When a prosthetic thumb closes at its root, this part makes the end joint bend with it.
- Datum: the thumb's root hinge, thumb at 0°, which is 3° short of mid-travel; y to the palm, z along the thumb.
- It connects two hardened 2 mm pins: one fixed in the base at (−4, 0), one in the fingertip at (4.8, 42.1). The end joint is at (0, 42).
- The thumb turns from −27 to 33° about the datum.
- It runs inside the thumb, in a slot 2 mm wide. The thumb has an open window from z 14 to 34, whose near edge curves in to y 1.7 at z 24. The part must not cross it.
- The hinge pins, 3 mm thick at the root and 2 mm at the end joint, cross the part's plane. It must clear both over the whole travel.
- A 13 N pinch at the tip pulls it with about 80 N; it must push as well when the thumb opens.
- 100 a year.

The pins are 43.0 mm apart, but a straight bar would cross the window: at z 24 its centre would lie at y 1.0, and its edge past 1.7. So the bar has a knee at (−1, 31). Its edge then stays near y −0.2 at z 24, almost 2 mm short of the window. The bar also clears both hinge pins: the root's by 0.2 mm with the thumb at 33°, the end joint's by 0.45 mm at −27°.

The knee costs bending. It lies 3.4 mm off the line between the pins, so 80 N gives 272 N mm. At 3 mm wide and 1.5 mm thick that is 121 MPa, plus 18 MPa of pull. Hard phosphor bronze takes this, and its eyes run on the hardened pins without bushes.

The outline is cut from sheet with the knee in its plane, so nothing is folded. Both eyes have a 2 mm radius and are reamed to 2.03 mm in a jig, which sets their distance.

The model, in CadQuery:

```python
"""Thumb bar.

The origin is not the thumb's root hinge but the centre of the eye on the base pin, at half thickness.
x runs to the fingertip pin, y toward the back of the thumb.
"""

import math
import cadquery as cq

PIN_D = 2
REAM = 0.03
SECOND_BAR = ((3.4, -30), (4.8, 75))
BAR_T = 1.5
BAR_EYE_R = 2
THUMB_L = 42
THUMB_CURL = 14
THUMB_BAR, THUMB_BAR_W, THUMB_BAR_KNEE = (4, -90), 3, (-1, 31)


def sin(degrees):
    return math.sin(math.radians(degrees))


def cos(degrees):
    return math.cos(math.radians(degrees))


def polar(r, angle):
    """The y and z of a point near a hinge."""
    return r * sin(angle), r * cos(angle)


def beyond(length, pin):
    """The y and z of a pin near the far hinge of a link."""
    y, z = polar(*pin)
    return y, z + length


def laid(x, start, end):
    """The place of a flat bar that runs between two pins, in the plane at x."""
    return cq.Plane((x, *start), (0, end[0] - start[0], end[1] - start[1]), (1, 0, 0))


THUMB_BAR_PINS = polar(*THUMB_BAR), beyond(THUMB_L, (SECOND_BAR[1][0], SECOND_BAR[1][1] + THUMB_CURL))
pins = THUMB_BAR_PINS
t = BAR_T
width = THUMB_BAR_W
eye_r = BAR_EYE_R
hole = PIN_D + REAM
knee = THUMB_BAR_KNEE

length = math.dist(*pins)
bend = laid(0, *pins).toLocalCoords(cq.Vector(0, *knee))
line = [(0, 0), (bend.x, bend.y), (length, 0)]
eyes = [line[0], line[-1]]

flat = cq.Workplane("XY", origin=(0, 0, -t / 2)).pushPoints(eyes).circle(eye_r).extrude(t)
for start, end in zip(line, line[1:]):
    dx, dy = end[0] - start[0], end[1] - start[1]
    flat = flat.union(
        cq.Workplane("XY", origin=(0, 0, -t / 2))
        .center((start[0] + end[0]) / 2, (start[1] + end[1]) / 2)
        .slot2D(math.hypot(dx, dy) + width, width, math.degrees(math.atan2(dy, dx)))
        .extrude(t)
    )

result = flat.faces(">Z").workplane(origin=(0, 0, 0)).pushPoints(eyes).hole(hole)
```
